Behind the robot's waist the pelvis frame and the legs' leads lie open. Design the shell that covers them from above and behind, and that comes off without disturbing the waist.

Sizes count backward from the hips' pitch axis; heights are above the floor. The front shell ends 20 mm behind the axis. Another shell covers everything below height 986. The torso starts at 1082. A waist column 80 mm across stands upright over the axis.

You can fix to a block whose flat sides lie 28 mm from the middle, with M4 threads 9 mm deep on each side: 34 mm behind at height 1024, and 56 mm behind at 1020. A frame plate stands from 104 to 124 mm behind, up to height 1011; it is 100 mm wide at height 986 and narrows to about 55 mm at its top. Two 5 mm leads come through it at height 991 and arch down behind it, out to 151 mm behind the axis. The thighs' domes swing up beside the block, to height 1010 over the axis and lower behind it, as far as 38 mm back.

Knocks only. 100 a year.

The hood has to leave past a column that stays in place, so it is open toward the front and at the top, and pulls off straight backward. It begins 0.3 mm behind the front shell's edge and ends at height 1079, 3 mm under the torso.

On each side two 12 mm posts reach in to the block. M4 screws with sunk heads hold them from the flanks, where a key reaches them while the torso is on. The lowest post's underside is at height 1014. It passes 3 mm above the frame plate as the hood slides back.

The rear bulges out over the plate and the leads' arch. At the lower front corners a round arch makes room for the thighs' domes. Its crown, at height 1013, lies in the front shell; at the hood's front edge it is down to 1008.

Only knocks load it, so the wall is 1.8 mm of PA12. Posts and bulge would need slides in a mould; printed, they cost nothing extra.

The model, in build123d:

```python
"""Pelvis hood."""

import math
from functools import cache
from types import SimpleNamespace as Sizes
from build123d import *

HEIGHT, ANKLE_Z, SHIN, THIGH = 1700, 100, 405, 400
HIP_Z = ANKLE_Z + SHIN + THIGH
ROLL_X, ROLL_Y, ROLL_UP = 47.5, 66, 15  # the hip's roll axis and its output face
CLEAR = {2.5: 2.9, 3: 3.4, 4: 4.5, 5: 5.5, 6: 6.6}
LEG = Sizes(name="Leg", case=94, pilot=64, nose=3, race=15, race_r=33.5, vee=4.2, gear=33.5, flange=37.5, ring=49.5, body=77, spigot=73, back=76, board_z=78, end=87,
            bolt=4, bolts=12, bolt_r=42, bolt_seat=7, bolt_length=40, case_dowel=(4, 16), out_bolt=6, out_r=24, out_at=(26, 55, 90, 125, 154), out_thread=13.5, dowel=6, dowel_length=12,
            cup=(63.5, 61.3, 38, 10, 44), wave=(34, 43), wave_seat=25, input_ring=33, input_boss=44, stator=(73, 51, 47.5, 72.5), groove=(39, 70, 73), rotor=(50, 42, 51, 69), iron=69, web=60,
            bearing=(20, 32, 7), bearing_name="6804", bearing_z=65.5, shaft_bore=17, tube=(15, 12, 14), tube_z=5, tube_seat=23, tube_bearing=(15, 21, 4), tube_bearing_name="6702",
            rings=(25, 27, 34), board=(70, 19), posts=(45, 135, 225, 315), post_r=30, lead=(9, 7, 3), lead_r=29, phases=(2.3, 2.1), pad=(54, 306), inlet=(21.5, 315),
            plug=(17, 5.6), plug_r=33, socket_depth=10, plugs={-1: 12, 0: 13, 1: 12}, cable=5, socket=Sizes(flange=52, wall=3, floor=94, bottom=100, bolt=5, spots=(12, 15), window=20), ratio=80)
ROLL_GUARD = Sizes(room=86, lid=3, flange=94)
PELVIS_BLOCK = Sizes(half=28, front=-40, bottom=972, back_top=1011, top=1040, bolts=[(x, z) for x in (-20, 20) for z in (980, 1002)], cable_z=991, lead_z=1028, plate=20, sunk=7)
HOOD_POSTS = [(34, 1024), (56, 1020)]
TRUNK_WALL = 1.8
SEAM = 0.3
PELVIS_ROWS = [(856, 26, -38, 40, .5, .6), (864, 40, -58, 60, .55, .7), (886, 47, -75, 70, .6, .75), (930, 51, -80, 96, .6, .8), (972, 54, -81, 130, .6, .66), (1012, 56, -80, 130, .58, .6),
               (1046, 56, -76, 90, .54, .4), (1079, 48, -56, 50, .44, .42), (1088, 45, -50, 40, .42, .42)]
PELVIS_SPLIT = 20
PELVIS_TOP = 1079
SEAT_TOP = 986
X = Vector(1, 0, 0)
Z = Vector(0, 0, 1)
CUT = Mode.SUBTRACT
FAR = 400


def outline(points):
    """A flat face through (u, v) corners; a third number rounds that corner."""
    face = Face(Wire.make_polygon([p[:2] for p in points]))
    for u, v, r in (p for p in points if len(p) > 2):
        face = face.fillet_2d(r, [face.vertices().sort_by_distance((u, v, 0))[0]])
    return face if face.normal_at().Z > 0 else -face


def prism(axis, shape, start=-FAR, end=FAR):
    """An outline drawn from the side (X: y, z), the front (Y: x, z) or above (Z: x, y), extruded from start to end."""
    plane = {0: Plane.YZ, 1: Plane.XZ, 2: Plane.XY}[list(axis).index(1)]
    face = outline(shape) if isinstance(shape, list) else shape.face()
    return Solid.extrude((plane * face).translate(axis * start), axis * (end - start))


def rod(d, at, way, length):
    return Solid.make_cylinder(d / 2, length, Plane(at, z_dir=way))


def block(x0, x1, y0, y1, z0, z1):
    return Solid.make_box(x1 - x0, y1 - y0, z1 - z0, Plane((x0, y0, z0)))


def turned(profile, way=Z, at=(0, 0, 0)):
    """A profile of (radius, distance along way) revolved about way."""
    return Plane(at, z_dir=way) * Solid.revolve(Plane.XZ * outline(profile), 360, Axis.Z)


def even(rows, step):
    """Rows at even steps, on curves that pass through the given ones and never overshoot them."""
    steps = [math.hypot(b[0] - a[0], max(abs(v - u) for u, v in zip(a[1:], b[1:]))) for a, b in zip(rows, rows[1:])]
    rates = [[(v - u) / h for u, v in zip(a, b)] for a, b, h in zip(rows, rows[1:], steps)]
    slopes = [rates[0], *([2 * p * q / (p + q) if p * q > 0 else 0 for p, q in zip(a, b)] for a, b in zip(rates, rates[1:])), rates[-1]]
    out, count = [], max(round(sum(steps) / step), 8)
    for i in range(count + 1):
        s, k = i * sum(steps) / count, 0
        while k < len(steps) - 1 and s > steps[k]:
            s, k = s - steps[k], k + 1
        t, h = s / steps[k], steps[k]
        out.append([(1 + 2 * t) * (1 - t) ** 2 * a + t * (1 - t) ** 2 * h * p + t * t * (3 - 2 * t) * b + t * t * (t - 1) * h * q for a, b, p, q in zip(rows[k], rows[k + 1], slopes[k], slopes[k + 1])])
    return out


def limb_section(w, front, back, square_front, square_back):
    mid = (front + back) / 2
    return [(w * square_front, front), (w, mid + (front - mid) * square_front), (w, mid + (back - mid) * square_back), (w * square_back, back)]


def hull(rows, wall=0.0, section=limb_section, half=False, shut=(False, False), step=13):
    """A smooth solid along z, each section a spline inside the polygon that section() gives for x > 0.
    With wall it is the room inside, which runs past an end unless that is shut. half: only the side x > 0."""
    if wall:
        ends = []
        for closed, a, b in ((shut[0], rows[0], rows[1]), (shut[1], rows[-1], rows[-2])):
            t = (wall if closed else -3) / abs(b[0] - a[0])
            ends.append([u + (v - u) * (t if closed or not k else 0) for k, (u, v) in enumerate(zip(a, b))])
        rows = [ends[0], *rows[1:-1], ends[1]]
    rows = even(rows, step)
    rims = [[Vector(*p, row[0]) for p in section(*row[1:])] for row in rows]
    rims = [[Vector(-rim[0].X, rim[0].Y, rim[0].Z), *rim, Vector(-rim[-1].X, rim[-1].Y, rim[-1].Z)] for rim in rims]
    wires = []
    for k, rim in enumerate(rims):
        below, above = rims[max(k - 1, 0)], rims[min(k + 1, len(rims) - 1)]
        sides = []  # each side of the polygon, moved in by the wall where the skin leans
        for i in range(len(rim) - 1):
            inward, rise = Z.cross(rim[i + 1] - rim[i]).normalized(), above[i] + above[i + 1] - below[i] - below[i + 1]
            sides.append((inward, wall * min(math.hypot(1, rise.dot(inward) / rise.Z), 2.4)))
        points = [p + m * a + (n - m * m.dot(n)) * ((b - a * m.dot(n)) / max(1 - m.dot(n) ** 2, .25)) for p, (m, a), (n, b) in zip(rim[1:], sides, sides[1:])]
        edge = -1 if wall and half else 0
        front, back = Vector(edge, points[0].Y, points[0].Z), Vector(edge, points[-1].Y, points[0].Z)
        net = [front, *points, back] if half else [back, *(Vector(-p.X, p.Y, p.Z) for p in reversed(points)), *points, back]
        curve = Edge.make_bspline(net, [0, 0, *range(len(net) - 1), len(net) - 2, len(net) - 2], 2)
        wires.append(Wire([curve, Edge.make_line(back, front)] if half else [curve]))
    return Solid.make_loft(wires)


def disc(r, u=0, v=0):
    return Face(Wire.make_circle(r, Plane((u, v, 0))))


def belt(circles):
    """The outline of a belt laid anticlockwise round circles (u, v, r); a negative radius bends it inward, 0 is a corner."""
    spans = []
    for (u, v, r), (u2, v2, r2) in zip(circles, circles[1:] + circles[:1]):
        angle = math.atan2(v2 - v, u2 - u) - math.acos((r - r2) / math.hypot(u2 - u, v2 - v))
        out = Vector(math.cos(angle), math.sin(angle))
        spans.append((Vector(u, v) + out * r, Vector(u2, v2) + out * r2))
    edges = []
    for (_, _, r), before, after in zip(circles, spans[-1:] + spans, spans):
        if r and (before[1] - after[0]).length > 1e-6:
            edges.append(Edge.make_tangent_arc(before[1], before[1] - before[0], after[0]))
        edges.append(Edge.make_line(*after))
    return Face(Wire(edges))


GUARD_TOP = ROLL_GUARD.room + ROLL_GUARD.lid
PELVIS_REAR = ROLL_Y + LEG.flange + PELVIS_BLOCK.plate


@cache
def pelvis_skin(wall=0.0):
    z, r = HIP_Z + ROLL_UP, LEG.case / 2 + 4.5 - wall
    seat = Solid.make_loft([(Plane.XZ.offset(-y) * belt([(-ROLL_X, z, r - less), (ROLL_X, z, r - less), *((s * (20 - less), z + 83 - 1.5 * less, r - 36) for s in (1, -1))])).outer_wire()
                            for y, less in ((ROLL_Y + 4 - bool(wall), 0), (PELVIS_REAR + 2, 0), (PELVIS_REAR + 12, 2), (ROLL_Y + GUARD_TOP - 3, 4.5), (ROLL_Y + GUARD_TOP + 3.4 - wall, 8.5))], ruled=True)
    return hull(PELVIS_ROWS, wall, shut=(True, True)).fuse(seat) & block(-FAR, FAR, -FAR, FAR, PELVIS_ROWS[0][0] + 3 * wall - (not wall), PELVIS_TOP + bool(wall))


def post_seat(face):
    return face + 2.6


def recess(at, way, head, clear, reach=120):
    """A screw's sunk hole: its head sits at at, and comes in from way."""
    return turned([(0, -14), (clear / 2, -14), (clear / 2, 0), (head / 2, 0), (head / 2, reach), (0, reach)], way, at)


def hip_openings():
    opening = [(-58, HIP_Z - 70, 40), (ROLL_Y + 4.5, HIP_Z - 70), (ROLL_Y + 4.5, HIP_Z + 72, 10), (-58, HIP_Z + 72, 52)]
    opening = outline(opening) + disc(38, 2, HIP_Z + 70)  # the hip's dome swings into this arch as the leg spreads
    return [prism(X, opening, *sorted((s * 27, s * FAR))) for s in (-1, 1)]


def side_posts(spots):
    return [rod(12, (s * PELVIS_BLOCK.half, y, z), s * X, FAR) for s in (-1, 1) for y, z in spots]


def side_recesses(spots):
    return [recess((s * post_seat(PELVIS_BLOCK.half), y, z), s * X, 8.4, CLEAR[4]) for s in (-1, 1) for y, z in spots]


with BuildPart() as cover:
    add(pelvis_skin() & block(-FAR, FAR, PELVIS_SPLIT + SEAM, FAR, SEAT_TOP + SEAM, HEIGHT))
    add(pelvis_skin(TRUNK_WALL).cut(*side_posts(HOOD_POSTS)), mode=CUT)
    add([*hip_openings(), *side_recesses(HOOD_POSTS)], mode=CUT)

result = cover.part
```
